Needed: the last shaft before the strain wave gear that turns a robot's tool. It is driven by a neighbouring 17-tooth gear and drives the wave generator. Positions in mm from the outer face of its rear bearing:

- Ball bearings 6 × 13 × 5 at 0 to 5 and 69.3 to 74.3. A shim of about 0.3 mm goes beside the rear one to set end play.
- Driving gear: 17 teeth, module 1, 20°, at 17 mm centres, face 35 to 41. The ratio is 1:1, with each gear's teeth 0.08 mm thin.
- A fixed plate with a Ø14 hole at 49 to 51.
- Wave generator: bore 8, at 51.5 to 62.1, with a keyway for a 3 mm key; it needs a stop on the gear's side, and its own two M3 set screws hold it the other way.
- About 1 N m at peak, 3,000 rpm, in grease.
- 300 a year.

Seventeen teeth of module 1 leave a root diameter of only 14.5 mm. A separate gear keyed to an 8 mm shaft would have less than 2 mm over its keyway. So the teeth are cut into the shaft itself, in 16MnCr5, case-hardened.

The tooth force is 1,000 / 8.5 = 118 N. With Ø8 along the whole span the shaft would bend about 0.02 mm at the gear, which is small beside 0.16 mm of play.

Beyond the gear the shaft is Ø12. That passes the plate's hole with 1 mm all round and ends in the shoulder that stops the generator at 51.5. The generator sits on Ø8 with an 8 mm long key, and both journals are Ø6.

The rear journal is 5.3 mm long, to take the bearing and its shim. A centre hole in each end carries the shaft between centres, so that teeth and ground journals share one axis. Each is a 60° cone, Ø2 at its mouth, with a Ø1 pilot that ends 2.5 mm from the end face. A bare cone would end 1.7 mm deep, where the tip of a centre does too, and the tip could bottom before its flanks seat. The pilot leaves 0.8 mm beyond it.

The part in CadQuery (millimetres):

```python
"""Pinion shaft, along z. Its rear end, the brief's 0, is at z = -20."""

import math
import cadquery as cq

LEAD = 0.3  # lead-in chamfer of seats and spigots
END_SHIM = 0.3

# Strain wave component set, size 17; the cup hangs below the circular spline's seat
GEAR_WIDTH, GEAR_HANG, GEAR_BOSS_H, GEAR_SHAFT = 6.5, 21.4, 3.6, 8
# Parallel key DIN 6885 A; its keyway is sunk deep in the shaft
KEY_SIZE, KEY_LENGTH, KEY_SUNK = 3, 8, 1.8

MITRE_MOUNT = 14
MITRE_SHIM = 1
MODULE, FACE_W, BACKLASH = 1, 6, 0.08  # BACKLASH is taken off each tooth's thickness
TOOL_SEAT, TOOL_TOP = 37.5, -20  # along the shaft: the seat of the strain wave gear's circular spline, and the shaft's rear end
IDLER_TEETH = 17
IDLER_GEAR_AT = MITRE_MOUNT + MITRE_SHIM
IDLER_D = MODULE * (IDLER_TEETH + 2)
CENTRE_HOLE, CENTRE_PILOT = 2, 1  # diameters of a centre hole's mouth and of the pilot that clears the centre's tip
CENTRE_DEPTH, CENTRE_POINT = 2.5, 0.29  # from the end face to the pilot's tip; length of its 120 degree point, in diameters
CUP_END = TOOL_SEAT + GEAR_HANG
CLAMP_T = 6
CLAMP_AT = CUP_END - GEAR_BOSS_H - CLAMP_T
WAVE_AT = TOOL_SEAT - GEAR_WIDTH + 0.5
SPIGOT_AT = TOOL_TOP + 5 + END_SHIM
GEAR_END = IDLER_GEAR_AT + FACE_W
SHAFT_END = CLAMP_AT + 5


def polar(r, angle):
    return (r * math.cos(math.radians(angle)), r * math.sin(math.radians(angle)))


def flank(teeth, module):
    """(radius, half the tooth's angle) from root to tip: a 20 degree involute."""
    pitch = teeth * module / 2
    base, root, tip = pitch * math.cos(math.radians(20)), pitch - 1.25 * module, pitch + module

    def involute(r):
        a = math.acos(min(base / r, 1))
        return math.tan(a) - a

    half = math.pi / 2 / teeth - BACKLASH / 2 / pitch + involute(pitch)
    radii = [root + (tip - root) * k / 4 for k in range(5)]
    return [(r, math.degrees(half - involute(r))) for r in radii]


def tooth_gaps(teeth, module, z):
    """All that lies outside the section of a gear, with a tooth on +x."""
    side = flank(teeth, module)
    (root, foot), (tip, top) = side[0], side[-1]
    gaps = cq.Workplane("XY", origin=(0, 0, z)).circle(module * teeth).moveTo(*polar(root, -foot))
    for k in range(teeth):
        at = k * 360 / teeth
        gaps = (
            gaps.spline([polar(r, at - a) for r, a in side[1:]], includeCurrent=True)
            .threePointArc(polar(tip, at), polar(tip, at + top))
            .spline([polar(r, at + a) for r, a in side[-2::-1]], includeCurrent=True)
            .threePointArc(polar(root, at + 180 / teeth), polar(root, at + 360 / teeth - foot))
        )
    return gaps.close().extrude(FACE_W)


# Half section (r, z)
outer = [
    (0, TOOL_TOP),
    (3 - LEAD, TOOL_TOP),
    (3, TOOL_TOP + LEAD),
    (3, SPIGOT_AT),
    (4 - LEAD, SPIGOT_AT),
    (4, SPIGOT_AT + LEAD),
    (4, IDLER_GEAR_AT),
    (IDLER_D / 2 - LEAD, IDLER_GEAR_AT),
    (IDLER_D / 2, IDLER_GEAR_AT + LEAD),
    (IDLER_D / 2, GEAR_END - LEAD),
    (IDLER_D / 2 - LEAD, GEAR_END),
    (6, GEAR_END),
    (6, WAVE_AT - LEAD),
    (6 - LEAD, WAVE_AT),
    (GEAR_SHAFT / 2, WAVE_AT),
    (GEAR_SHAFT / 2, CLAMP_AT - LEAD),
    (GEAR_SHAFT / 2 - LEAD, CLAMP_AT),
    (3, CLAMP_AT),
    (3, SHAFT_END - LEAD),
    (3 - LEAD, SHAFT_END),
    (0, SHAFT_END),
]
shaft = cq.Workplane("XZ").polyline(outer).close().revolve(360, (0, 0, 0), (0, 1, 0))

shaft = shaft.cut(tooth_gaps(IDLER_TEETH, MODULE, IDLER_GEAR_AT))

# Closed keyway, on -x
keyseat = (
    cq.Workplane("YZ", origin=(KEY_SUNK - GEAR_SHAFT / 2, 0, WAVE_AT + 5.5))
    .slot2D(KEY_LENGTH, KEY_SIZE, 90)
    .extrude(-(KEY_SUNK + 0.5))
)
shaft = shaft.cut(keyseat)

# Centre holes in both ends
cone = (CENTRE_HOLE - CENTRE_PILOT) * math.cos(math.radians(30))
centre = (
    cq.Workplane("XZ")
    .polyline([
        (0, 0),
        (CENTRE_HOLE / 2, 0),
        (CENTRE_PILOT / 2, -cone),
        (CENTRE_PILOT / 2, CENTRE_POINT * CENTRE_PILOT - CENTRE_DEPTH),
        (0, -CENTRE_DEPTH),
    ])
    .close()
    .revolve(360, (0, 0, 0), (0, 1, 0))
)
shaft = shaft.cut(centre.translate((0, 0, SHAFT_END)))
shaft = shaft.cut(centre.mirror("XY").translate((0, 0, TOOL_TOP)))

result = shaft
```
